A camera platform tilts because its servo's pinion walks round a fixed gear. That gear is wanted here. Datum: the inner face of the cheek that holds it, on the tilt axis.

- The cheek is 2.5 mm thick, with four 3.2 mm holes in a 15 mm square. A bush, 9.57 mm across, stands 2.26 mm out of it. A 6.33 mm shaft runs through.
- The pinion has 16 teeth of module 0.8, 20°, shifted +0.3, on 22.48 mm centres. Its teeth span 1.45 to 7.8 mm from the datum. The ratio is 2.5:1.
- The platform's own bush, its flange 12.7 mm across, turns 8.41 mm from the datum. The gear should guide it there, so that the pinion lines up.
- The stalled pinion gives 0.94 N·m.
- Dry, dusty, no oil. 100 a year.

The tooth load decides the material. Stall gives 0.94 N·m / 6.4 mm = 147 N. The teeth are 6.35 mm long, of which 4.9 mm meets the pinion. With a form factor of 0.39 that is 96 MPa, and the -0.3 shift that matches the pinion adds a little. Acetal yields near 65, while 6061-T6 yields near 275. Hard anodising gives the dry teeth a wearing skin.

There are 40 teeth, hobbed on the bore. The bore, 9.65 mm, fits over the cheek's bush and centres the gear without pins. A boss 13 mm across rises to 8.36 mm and stops 0.05 mm short of the platform's bush.

Four M3 screws are driven home in tapped holes and pass through the cheek as studs. Their heads sit 1.6 mm deep in the face.

CAD program (CadQuery, mm):

```python
"""Tilt gear. z = 0 lies against the cheek, and the boss against the platform's bush. Four screws are driven home in it as studs."""

from math import acos, cos, pi, radians, sin, tan
import cadquery as cq

INCH = 25.4
SHEET = 2.5
M3 = 3
EDGE = 0.3  # edge break and lead-in of turned pieces
MODULE, PRESSURE_ANGLE = 0.8, 20
TILT_FACE = INCH / 4
BACKLASH = 0.06  # taken off each gear's teeth
TILT_TEETH = 40
TILT_SHIFT = 0.3  # plus on the pinion, minus on the gear
YOKE_W = 115
TILT_BOLTS = 15  # square; a socket of 8.2 passes the bush's flange
PLATFORM_W = 90
BUSH_FLANGE_T = INCH / 16
TILT_GEAR_BORE, TILT_GEAR_BOSS_D = 9.65, 13  # the bore centres the gear on the cheek's bush; the boss lines the pinion up
HEAD_SEAT_D, HEAD_SEAT_DEPTH, TILT_END_PLAY = 6, 1.6, 0.1
TILT_GEAR_L = (YOKE_W - PLATFORM_W - TILT_END_PLAY) / 2 - SHEET - BUSH_FLANGE_T


def tip_diameter(teeth, shift=0):
    return MODULE * (teeth + 2 + 2 * shift)


def gear_outline(teeth, shift=0):
    """Involute spur teeth, the first one on +X."""
    pressure = radians(PRESSURE_ANGLE)
    pitch = MODULE * teeth / 2
    base, tip = pitch * cos(pressure), tip_diameter(teeth, shift) / 2
    root = tip - 2.25 * MODULE
    thickness = MODULE * (pi / 2 + 2 * shift * tan(pressure)) - BACKLASH

    def polar(r, angle):
        return r * cos(angle), r * sin(angle)

    def flank(r, side, turn):
        roll = acos(min(base / r, 1))
        angle = thickness / (2 * pitch) + tan(pressure) - pressure - tan(roll) + roll
        return polar(r, turn + side * angle)

    start = max(base, root - 0.1)
    radii = [start + (tip - start) * (k / 4) ** 1.5 for k in range(5)]
    step = 2 * pi / teeth
    outline = cq.Workplane("XY").moveTo(*flank(root, -1, 0))
    for tooth in range(teeth):
        turn = tooth * step
        outline = (
            outline.lineTo(*flank(start, -1, turn))
            .spline([flank(r, -1, turn) for r in radii[1:]], includeCurrent=True)
            .threePointArc(polar(tip, turn), flank(tip, 1, turn))
            .spline([flank(r, 1, turn) for r in radii[-2::-1]], includeCurrent=True)
            .lineTo(*flank(root, 1, turn))
            .threePointArc(polar(root, turn + step / 2), flank(root, -1, turn + step))
        )
    return outline.close()


boss = (
    cq.Workplane("XY")
    .circle(TILT_GEAR_BOSS_D / 2)
    .extrude(TILT_GEAR_L)
    .faces(">Z")
    .edges()
    .chamfer(EDGE)
)

gear = (
    gear_outline(TILT_TEETH, -TILT_SHIFT)
    .extrude(TILT_FACE)
    .union(boss)
    .faces(">Z")
    .workplane(origin=(0, 0, 0))
    .cskHole(TILT_GEAR_BORE, TILT_GEAR_BORE + 2 * EDGE, 90)
    .faces("<Z")
    .workplane(origin=(0, 0, 0))
    .cskHole(TILT_GEAR_BORE, TILT_GEAR_BORE + 2 * EDGE, 90)
    .copyWorkplane(cq.Workplane("XY", origin=(0, 0, TILT_FACE)))
    .rarray(TILT_BOLTS, TILT_BOLTS, 2, 2)
    .cboreHole(M3, HEAD_SEAT_D, HEAD_SEAT_DEPTH)
)

result = gear
```
